The backbone of a dial pressure gauge: it screws into the plant, leads pressure to a curved tube and carries case and movement. Datum: stem axis is Y, dial centre y = 0, z positive toward the dial.

- Port: M20 x 1.5, 20 mm shank, washer face at y = -85, spigot 6 x 3 mm; 22 mm spanner.
- Case collar: bore 26.4 mm, lower edge y = -52.5. A rubber ring with a 19 mm seat fills y = -53.2 to -49.2. The stem enters from inside.
- Case back: flat at z = -8; M5 screws at y = -27 and 4 reach in 7.3 mm.
- Movement: flat at z = 11; M3 screws at y = -21 and -37 reach in 4.4 mm. Above y = -16 it needs the space in front of z = 0.
- Tube: 16 x 4 mm flat oval, soldered; end centre (-6.4, -31.9, 1.8), leaving to the left, 22 degrees upward.
- An M3 x 4 restrictor, removable through the inlet.
- Water, air or oil at 1 MPa, surges 1.3 MPa; up to 1,260 N pull, shared by the two M5 screws.
- 60,000 a year.

Spanner size sets the stock: 22 mm square brass bar, whose faces serve as flats without machining. CW617N turns well and suits water, air and oil.

The stem is turned. Its corners come down to 24 mm, which leaves 1.2 mm at each corner in the collar. A groove 19 mm across and 4 mm long holds the seal.

Milling takes 3 mm off the back for the case seat. It also leaves a tongue 11 mm wide and 8 mm thick that reaches the upper M5 screw, so the screw's 7.3 mm stays inside the brass.

The 3.2 mm inlet lets the M3 restrictor pass to its thread. Beyond it, a 2.5 mm bore stops at y = -33, 3.5 mm short of the lower M5 hole, and a cross hole joins it to the tube's pocket. That pocket is 0.1 mm larger than the tube all round, for solder.

The part in CadQuery (millimetres):

```python
"""Socket. Its tongue reaches to the middle of the case, so that the back is held at two places far apart."""

import cadquery as cq

FACE_Y, STEM_Z, FLATS = -85, 14, 22
THREAD_D = 20
SHANK_L = 20
RELIEF_D = 17.5
RELIEF_L = 3
NOSE_L = 2
SPIGOT_D, SPIGOT_L, INLET_D, CORNER_D = 6, 3, 3.2, 24
TIP_Y, SHOULDER_Y = FACE_Y - SPIGOT_L, FACE_Y + SHANK_L
NECK_D, NECK_Y, NECK_L, BLOCK_Y, SEAT_Z, SEAT_Y = 19, -53.2, 4, -40, 6, -45.5
WAIST_Y, WAIST_R, STEP_Y, TOP_Y, TONGUE_W = -26, 6, -16, 9, 11
BORE_D, BORE_Y, PORT_D, PORT_L, INLET_L, INLET_CHAMFER = 2.5, -33, 2.5, 7, 27, 0.3
RESTRICTOR_M = 3
RESTRICTOR_TAP = 5
CASE_SCREWS, PLATE_SCREWS = [(0, -27), (0, 4)], [(0, -21), (0, -37)]
CASE_M = 5
CASE_TAP = 10
PLATE_M = 3
PLATE_TAP = 6
TUBE_R = 32
TUBE_W = 4
TUBE_H = 16
TUBE_Z = 15.8
TUBE_START = 248
ROOT_L = 6
SOLDER = 0.1


def stem_profile():
    """(radius, y) from the spigot's tip to the corners of the square block."""
    chamfer = (THREAD_D - RELIEF_D) / 2
    return [(SPIGOT_D / 2 - 0.25, TIP_Y), (SPIGOT_D / 2, TIP_Y + 0.25), (SPIGOT_D / 2, FACE_Y), (RELIEF_D / 2, FACE_Y),
            (RELIEF_D / 2, FACE_Y + NOSE_L), (THREAD_D / 2, FACE_Y + NOSE_L + chamfer),
            (THREAD_D / 2, SHOULDER_Y - RELIEF_L), (RELIEF_D / 2, SHOULDER_Y - RELIEF_L), (RELIEF_D / 2, SHOULDER_Y),
            (CORNER_D / 2 - 1.2, SHOULDER_Y), (CORNER_D / 2, SHOULDER_Y + 1.2),
            (CORNER_D / 2, NECK_Y), (NECK_D / 2, NECK_Y), (NECK_D / 2, NECK_Y + NECK_L), (CORNER_D / 2, NECK_Y + NECK_L),
            (CORNER_D / 2, BLOCK_Y - 2), (CORNER_D / 2 + 4, BLOCK_Y)]


socket = (
    cq.Workplane("XY")
    .polyline([(0, TIP_Y), *stem_profile(), (FLATS, TOP_Y), (0, TOP_Y)])
    .close()
    .revolve(360, (0, 0), (0, 1))
    .intersect(cq.Workplane("XY").box(FLATS, -2 * TIP_Y, FLATS))
)

bore = (
    cq.Workplane("XY")
    .polyline([
        (0, TIP_Y),
        (INLET_D / 2 + INLET_CHAMFER, TIP_Y),
        (INLET_D / 2, TIP_Y + INLET_CHAMFER),
        (INLET_D / 2, TIP_Y + INLET_L),
        (RESTRICTOR_M / 2, TIP_Y + INLET_L),
        (RESTRICTOR_M / 2, TIP_Y + INLET_L + RESTRICTOR_TAP),
        (BORE_D / 2, TIP_Y + INLET_L + RESTRICTOR_TAP),
        (BORE_D / 2, BORE_Y),
        (0, BORE_Y),
    ])
    .close()
    .revolve(360, (0, 0), (0, 1))
)
socket = socket.cut(bore)

seat = (
    cq.Workplane("XY", origin=(0, SEAT_Y, SEAT_Z - STEM_Z))
    .box(FLATS, TOP_Y - SEAT_Y, FLATS, centered=(True, False, False))
    .translate((0, 0, -FLATS))
)
step = cq.Workplane("XY", origin=(0, STEP_Y, 0)).box(FLATS, TOP_Y - STEP_Y, FLATS, centered=(True, False, False))
socket = socket.cut(seat).cut(step)

waist = (
    cq.Workplane("XY", origin=(TONGUE_W / 2, WAIST_Y, 0))
    .box(FLATS, 2 * FLATS, 2 * FLATS, centered=(False, False, True))
    .edges("|Z")
    .fillet(WAIST_R)
)
socket = socket.cut(waist).cut(waist.mirror("YZ"))

tube = (
    cq.Workplane("XZ", origin=(TUBE_R, ROOT_L, 0))
    .center(0, TUBE_Z - STEM_Z)
    .slot2D(TUBE_H + 2 * SOLDER, TUBE_W + 2 * SOLDER, 90)
    .extrude(2 * ROOT_L)
    .rotate((0, 0, 0), (0, 0, 1), TUBE_START)
)
port = (
    cq.Workplane("XZ", origin=(TUBE_R, ROOT_L, 0))
    .circle(PORT_D / 2)
    .extrude(-PORT_L)
    .rotate((0, 0, 0), (0, 0, 1), TUBE_START)
)
socket = socket.cut(tube).cut(port)

plate_holes = (
    cq.Workplane("XY", origin=(0, 0, FLATS / 2))
    .pushPoints(PLATE_SCREWS)
    .circle(PLATE_M / 2)
    .extrude(-PLATE_TAP)
)
case_holes = (
    cq.Workplane("XY", origin=(0, 0, SEAT_Z - STEM_Z))
    .pushPoints(CASE_SCREWS)
    .circle(CASE_M / 2)
    .extrude(CASE_TAP)
)
result = socket.cut(plate_holes).cut(case_holes)
```
